A prosthetic hand turns by ±90° on the hollow shaft that you will design. The shaft goes with the hand and slips in a printed nylon hub.

Take the hub's hand-side face as zero and measure toward the elbow. The hub's bore is 28 mm, 11 mm long, with a 0.3 mm chamfer at this face. Behind it come a washer (1.5 mm thick, 28 mm bore) and a spring (29 mm bore, 7 mm when fitted), then a flat plate that ends the stack at 19.5 mm and is clamped to the shaft's end. On the other side the palm has a round recess, 36.2 mm across and 1 mm deep, whose floor lies 3 mm from zero. Three M3 screws on a 20.5 mm circle run from the plate through to the palm.

The spring presses the shaft against the hub with 270 N, and the joint should slip smoothly by hand. Six three-core leads pass through the middle; their largest plug is 10 × 4 mm. There is no lubrication. Yearly need: 30.

Dry slip against nylon under a steady 270 N suits acetal. The shape is round throughout, so it is turned from bar and then drilled for the three screws.

- **Shank:** 27.6 mm, which leaves 0.4 mm of play in the hub. It is 19.5 mm long, so the screws pull the plate hard onto its end and the shank's length, not the technician, sets the spring's height.
- **Flange:** 36 mm across and 3 mm thick. It centres in the palm's recess and keeps palm and hub 2 mm apart. Its ring outside the hub's chamfer has about 375 mm², so the pressure is 270 / 375 = 0.72 MPa, which is low for acetal.
- **Bore:** 13 mm. The largest plug's diagonal is 10.8 mm, so it passes with leads beside it.
- **Screw holes:** 3.4 mm, which leaves 2 mm of wall toward the bore and 1.8 mm outside.
- **End:** a 0.5 mm chamfer leads it into hub, washer and spring.

The part in CadQuery (millimetres):

```python
"""Wrist spigot. Z starts at the end that meets the plate and runs toward the hand; the hub's hand-side face lies at Z = 19.5.
FLANGE_SEAT, WRIST_FACE and WRIST_HUB_BACK count toward the hand from a point 4 mm on the palm's side of that face."""

import math
import cadquery as cq

M3_CLEAR = 3.4
FLANGE_SEAT = -1
WRIST_FACE, WRIST_HUB_BACK, WRIST_BORE, WRIST_PLAY = -4, -15, 28, 0.4
SPIGOT_FLANGE, CABLE_BORE, SPIGOT_PCD, SPIGOT_CHAMFER = 36, 13, 20.5, 0.5
WAVE_FITTED = 7
THRUST_THICK = 1.5
SPIGOT_END = WRIST_HUB_BACK - THRUST_THICK - WAVE_FITTED
SPIGOT_D, SPIGOT_LENGTH, SPIGOT_SHOULDER = WRIST_BORE - WRIST_PLAY, FLANGE_SEAT - SPIGOT_END, WRIST_FACE - SPIGOT_END
SPIGOT_SCREWS = [(SPIGOT_PCD / 2 * math.sin(math.radians(a)), SPIGOT_PCD / 2 * math.cos(math.radians(a))) for a in (0, 120, 240)]

spigot = (
    cq.Workplane("XY")
    .circle(SPIGOT_D / 2)
    .extrude(SPIGOT_SHOULDER)
    .faces("<Z")
    .edges()
    .chamfer(SPIGOT_CHAMFER)
    .faces(">Z")
    .workplane()
    .circle(SPIGOT_FLANGE / 2)
    .extrude(SPIGOT_LENGTH - SPIGOT_SHOULDER)
    .faces(">Z")
    .workplane()
    .hole(CABLE_BORE)
    .pushPoints(SPIGOT_SCREWS)
    .hole(M3_CLEAR)
)

result = spigot
```
